- 20,000 a year, for a servo motor's power outlet.
- The part seals a plastic hood to the top of the motor's housing, across a joint between two metal pieces, against dust and water jets (IP55).
- Datum: line between the hood's two screws, x = 0, +x toward the shaft; y = 0 in the middle.
- Hood: rim from x = -3.4 to 18, 21.5 mm wide. It stands on two solid feet round the screws at y = ±8, each with a 2.1 mm radius and running out to the rear corner. They hold the rim 1 mm above the level part of the housing.
- Cable: it leaves through a slot in the hood's front wall, 7.6 mm wide and open at the rim. Just inside that wall, from about x = 13.5 to 16.5, a rubber bush round the cable, 11 mm wide, presses on the gasket and closes the slot.
- Housing: window from x = 2.3 to 9, 10.6 mm wide, with a branch 7 mm wide back to x = -1.2. A plug and a clip must pass both.
- Behind x = 3.5 the housing slopes down by 1.5 degrees, and small steps at the joint must be bridged.

What decides the material is the uneven seat: a sloping face, a joint line, and a plastic rim held by only two small screws. Closed-cell EPDM sponge follows all that under little force, where solid rubber would bend the hood. A steel-rule die cuts it from sheet.

It is 1.5 mm thick, and the feet leave 1 mm, so it is squeezed by a third. At the rear edge the slope leaves about 1.2 mm, and the squeeze is still a fifth.

The outline stays 0.1 mm inside the hood's rim. The opening repeats the window and its branch, so plug and clip go past without catching. Ahead of the window the sheet stays whole, because the cable's bush needs foam under it. Two corners are cut away 0.2 mm clear of the feet, which must stand on metal. The narrowest strips, between the feet and the window's corners, are still about 1.7 mm wide.

The model, in FreeCAD:

```python
"""Hood gasket."""

import FreeCAD as App
import Part
from FreeCAD import Vector

REAR_Z = -104  # frame to rear bracket
REAR_T = 7
NOTCH_W = 10.6  # the phase plug goes in through this window
NOTCH_L = 5.5
NOTCH_BACK = 1.2  # the window's share in the rear bracket
EARTH_NOTCH = (7, 4.7)  # width and depth of its branch for the earth clip
HOOD_Z = REAR_Z - REAR_T / 2
HOOD_X = (-3.4, 18)
HOOD_W = 21.5
HOOD_SCREW_Y = 8
HOOD_GASKET_T = 1.5
HOOD_FOOT_R = 2.1


def rounded_plate(x, y, length, width, radius):
    """A plate of the gasket's thickness from its low corner, with round upright edges."""
    plate = Part.makeBox(length, width, HOOD_GASKET_T, Vector(x, y, 0))
    upright = [e for e in plate.Edges if e.BoundBox.ZLength > HOOD_GASKET_T / 2]
    return plate.makeFillet(radius, upright)


def hood_plan(inset=0.0, back=HOOD_X[0], width=HOOD_W):
    return rounded_plate(back + inset, inset - width / 2,
                         HOOD_X[1] - back - 2 * inset, width - 2 * inset, 0.8)


def hood_corners(radius):
    """The two rear corners, out to the radius round their screws."""
    return [rounded_plate(radius - 10, s * (HOOD_SCREW_Y - radius + 5) - 5, 10, 10, radius)
            for s in (1, -1)]


joint = REAR_Z - HOOD_Z
gasket = hood_plan(0.1)
gasket = gasket.cut(rounded_plate(joint - NOTCH_BACK, -NOTCH_W / 2, NOTCH_BACK + NOTCH_L, NOTCH_W, 1))
gasket = gasket.cut(rounded_plate(joint - EARTH_NOTCH[1], -EARTH_NOTCH[0] / 2,
                                  2 * EARTH_NOTCH[1], EARTH_NOTCH[0], 1))
for corner in hood_corners(HOOD_FOOT_R + 0.2):
    gasket = gasket.cut(corner)

result = gasket.removeSplitter()
Part.show(result)
```
